- Joins three stacked layers of a building kit, by a child's fingers, and comes out again.
- Datum: the joint between the first and second layer, z = 0. The layers fill z = -9.9 to -0.1, 0.1 to 9.9 and 10.1 to 19.9.
- All three have the same hole: a straight 7.3 mm bore, with a mouth 1.8 deep at each face, 7.75 at its floor. A cone, 7.5 to 7.3 over 0.15, leads from mouth to bore.
- It must hold in the two outer layers; the middle one is trapped between them.
- The first two layers must stay 0.2 apart.
- Nothing may stand out beyond the outer faces.
- In a lift it holds guide beams that are pushed apart with about 3 N.
- 100,000 a year.

Only the outer layers need a grip, so the pin has a spring end in each and passes through the middle layer as a plain cross. 

Acetal suits the springs because it bends often without setting. Each end has two stiff arms, 7.28 across, which locate the bore. The other two arms stand behind 0.6 slits, about 2.0 deep, and press on the bore at 7.39. Their beads, 7.7 across, click out onto the cone at the far end of the hole. Passing the bore bends a spring by 0.2 over about 5.5 mm, or 2% strain.

A collar of 7.7 x 3.8 lies in the two facing mouths. They take up 3.6, so the faces stay 0.2 apart. The tips end at z = -8.8 and 18.8, inside the outer faces.

The mould parts lengthwise, through the pin's axis, and opens across the pin, along the stiff arms. The slits run right through in that direction, and the beads and collar come free in it, so no slide is needed. The gate is on the collar, clear of the gripping edges.

CAD program (build123d, mm):

```python
"""Long pin."""

from functools import cache
from math import radians, tan
from build123d import *

PITCH = 10
PLAY = 0.2  # between neighbouring pieces
DRAFT = 0.75
BORE = 7.3  # straight, where the pins grip
MOUTH_FLOOR = 7.75
MOUTH_DEPTH = 1.8
LEAD_IN = 0.3
ARM = 2  # thickness of the arms of every cross
PIN_D = BORE - 0.02  # pins and pegs slip into the bore
COLLAR = MOUTH_FLOOR - 0.05
SEAT = PLAY / 2 + MOUTH_DEPTH  # from the joint between two layers to the floor of a mouth
CATCH_W, CATCH_L = 0.1, 0.15  # the cone at each end of a bore, on which a bead seats
PEG = 8.8  # from the joint between two layers to a peg's tip
PEG_TIP = 0.4
SLIT, SLIT_ROOT = 0.6, 2.7  # part two arms of each peg from its core, as springs of about 40 N/mm
GRIP, PAD, PAD_RAMP = 0.09, 5.5, 1  # from PAD on, the springs are this much wider than the bore, and press on it
BEAD, BEAD_LAND = 0.2, 0.05  # on each spring, above the bore: about 10 N click a peg in and 15 N pull it out
LAND = 2.8  # straight length of a peg that is drawn along its axis
LEAN = tan(radians(DRAFT))
X, Y, Z = Vector(1, 0, 0), Vector(0, 1, 0), Vector(0, 0, 1)


def level(z):
    return Plane.XY.offset(z)


def turned(*profile):
    """A solid of revolution about Z through points (radius, z), closed along the axis."""
    with BuildPart() as body:
        with BuildSketch(Plane.XZ):
            with BuildLine():
                Polyline((0, profile[0][1]), *profile, (0, profile[-1][1]), close=True)
            make_face()
        revolve(axis=Axis.Z)
    return body.part


def drafted(outline, height, angle=DRAFT):
    """An outline extruded along Z, narrowing by its draft as it goes."""
    with BuildPart() as body:
        extrude(outline, amount=abs(height), dir=Z * height)
        if angle:
            draft(body.faces().sort_by(Axis.Z)[1:-1], Plane(outline.face().center(), X, Z * height), angle)
    return body.part


def block(x0, x1, y0, y1, z0, z1, angle=DRAFT, r=0):
    """A rectangle at z0 that narrows by its draft toward z1."""
    with BuildSketch(level(z0)) as outline:
        with Locations(((x0 + x1) / 2, (y0 + y1) / 2)):
            Rectangle(abs(x1 - x0), abs(y1 - y0))
        if r:
            fillet(outline.vertices(), r)
    return drafted(outline.sketch, z1 - z0, angle)


def arms(span, z0, z1, *profile, angle=0):
    """Two opposite arms of a cross, along span (X or Y) and from z0 to z1, their edges turned to the profile."""
    x, y = (PITCH / 2, ARM / 2) if span == X else (ARM / 2, PITCH / 2)
    with BuildPart() as pair:
        add(block(-x, x, -y, y, z0, z1, angle))
        add(turned(*profile), mode=Mode.INTERSECT)
    return pair.part


def slits(end, angle=0):
    """The room between the two springs of a peg, in which its stiff arms stand."""
    return block(-ARM / 2 - SLIT, ARM / 2 + SLIT, -ARM / 2, ARM / 2, SLIT_ROOT, end, -angle)


@cache
def peg(root, angle=0, shoulder=COLLAR):
    """A cross peg along +Z, which enters the next layer at z = 0. Its shoulder seats in the mouth and its stiff arms, along Y, locate it.
    The arms along X are springs: they press on the bore, and their beads click out onto the cone at its far end."""
    r, pad, bead, lean = PIN_D / 2, (BORE + GRIP) / 2, BORE / 2 + BEAD, tan(radians(angle))
    foot, crest = (PITCH - SEAT - CATCH_L + (radius - BORE / 2) * CATCH_L / CATCH_W for radius in (pad, bead))
    neck = [(shoulder / 2 + (root + SEAT) * lean, -root), (shoulder / 2, SEAT), (r, SEAT)] if shoulder > PIN_D else [(r + (root + SEAT) * lean, -root), (r, SEAT)]
    land, ramp = SEAT + LEAD_IN + LAND, PAD - PAD_RAMP
    with BuildPart() as body:
        add(arms(Y, -root, PEG, *neck, (r, land), (r - (PEG - PEG_TIP - land) * lean, PEG - PEG_TIP), (r - PEG_TIP, PEG), angle=angle))
        if not angle:  # parted lengthwise, so the stiff arms take their draft toward their edges
            with BuildSketch(level(-root)):
                Polygon(*((side * (ARM / 2 - abs(y) * LEAN), side * y) for side in (1, -1) for y in (-PITCH / 2, 0, PITCH / 2)), align=None)
            extrude(amount=root + PEG, mode=Mode.INTERSECT)
        with BuildPart():
            add(arms(X, -root, PEG, *neck, (r - (ramp - SEAT) * lean, ramp), (pad, PAD), (pad - (foot - PAD) * lean, foot), (bead, crest), (bead, crest + BEAD_LAND), (BORE / 2, PEG), angle=angle))
            add(slits(PEG, angle), mode=Mode.SUBTRACT)
    return body.part


layers = 3

reach = (layers - 2) * PITCH
with BuildPart() as pin:
    add([peg(0, shoulder=PIN_D).mirror(Plane.XY), Pos(0, 0, reach) * peg(reach, shoulder=PIN_D)])
    Cylinder(COLLAR / 2, 2 * SEAT)

result = pin.part
```
